- This part carries one side of a drone's drop-in battery and guides it as it is lowered.
- Datum: a frame beam's vertical inner face, at mid-height, in line with the first pair of screws. x runs toward the tail, y up, z toward the battery.
- The beam is 55 mm high, and its face is flat from y -25.5 to 25.5.
- M4 threads behind the beam's face at x 0 and 52, y ±12.5.
- Battery wall at z 62, with a vertical groove 3 mm deep from x 13 to 63. Its sides taper in by 1 mm each.
- The battery's lid overhangs that wall by 6 mm. Its underside must come to rest at y 44.
- Free room: x from -31 to 74.
- Load: half of a 10.5 kg battery at 2 g, or 103 N down.
- Occasional chemical splash.
- 400 needed a year.

A solid block bridging 62 mm would be heavy and would sink in the mould, so the guide is an open box in glass-filled nylon. Two deep pockets face the battery and leave a 3 mm floor on the beam, outer walls and one middle rib. The screws go in through the pockets. All walls have 0.6 degrees of draft, so one straight pull frees the part.

The body stops 0.4 mm short of the battery. Between x 13 and 63 its edges stand 3 mm further out and form a key with sloping flanks, which enters the groove and stops the battery shifting fore and aft.

The top wall meets the lid at y 44, on the last 5 mm or so before the battery. There 103 N acts about 59 mm from the beam. Prying about the lower edge, 37.5 mm below the upper screws, it pulls them with 162 N together, which M4 screws carry easily.

CAD program (CadQuery, mm):

```python
"""Right guide. Stands on the side beam's inner face, z toward the battery, y up. The battery's lid rests on its top.
x counts from the drone's middle, 176 mm ahead of the first pair of screws."""

import math
import cadquery as cq

BOTH = (1, -1)
CLEAR = {3: 3.4, 4: 4.5, 5: 5.5, 6: 6.6}
CORNER_R = 1.4


def tan(angle):
    return math.tan(math.radians(angle))


def grid(xs, ys):
    return [(x, y) for x in xs for y in ys]


def either(size):
    return (size, -size)


BEAM_Z = 461
BEAM_W = 30
SIDE_Y = 195
SIDE_IN = SIDE_Y - BEAM_W / 2
JOINT_XS, JOINT_Z = (211.5, 228, 244.5), 12.5
GUIDE_XS = (176, JOINT_XS[1])
BATTERY_W = 236
LID_Z = 505
GUIDE_X = (162, 248)
GUIDE_FOOT = 436
GUIDE_WALL = 3
GROOVE_X = (189, 239)
KEY_H = 3
GUIDE_PLAY = 0.4


def oblong(x0, x1, y0, y1, radius, start, end, taper):
    """A rectangle with round corners, extruded along z; it narrows toward the end by the taper."""
    flat = cq.Sketch().rect(x1 - x0, y1 - y0).vertices().fillet(radius)
    middle = ((x0 + x1) / 2, (y0 + y1) / 2, start)
    return cq.Workplane("XY", origin=middle).placeSketch(flat).extrude(end - start, taper=taper)


def pocket(x0, x1, y0, y1, corner, mouth, floor, taper, radius=CORNER_R):
    """A drafted pocket along z, whose floor meets its walls in a radius."""
    return oblong(x0, x1, y0, y1, corner, mouth, floor, taper).faces("<Z").edges().fillet(radius)


depth, top, foot = SIDE_IN - BATTERY_W / 2 - GUIDE_PLAY, LID_Z - BEAM_Z, GUIDE_FOOT - BEAM_Z

part = oblong(*GUIDE_X, foot, top + (depth - 5) * tan(0.6), 5, 0, depth + KEY_H, 0.6)

for x0, x1 in ((GUIDE_X[0] + 1, 203), (203, GUIDE_X[1] - 1)):
    part = part.cut(pocket(x0 + 1, x1 - 1, foot + 2.2, top - 2, 4, depth + KEY_H, GUIDE_WALL, 0.6))

for x, i in zip(GROOVE_X, BOTH):  # what stays between these two cuts is the key
    part = part.cut(
        cq.Workplane("XZ")
        .polyline([(x + i * 0.1, depth), (x + i * 1.2, depth + KEY_H), (x - i * 40, depth + KEY_H), (x - i * 40, depth)])
        .close()
        .extrude(60, both=True)
    )

part = part.cut(
    cq.Workplane("XY")
    .pushPoints(grid(GUIDE_XS, either(JOINT_Z)))
    .circle(CLEAR[4] / 2)
    .extrude(GUIDE_WALL)
)

result = part
```
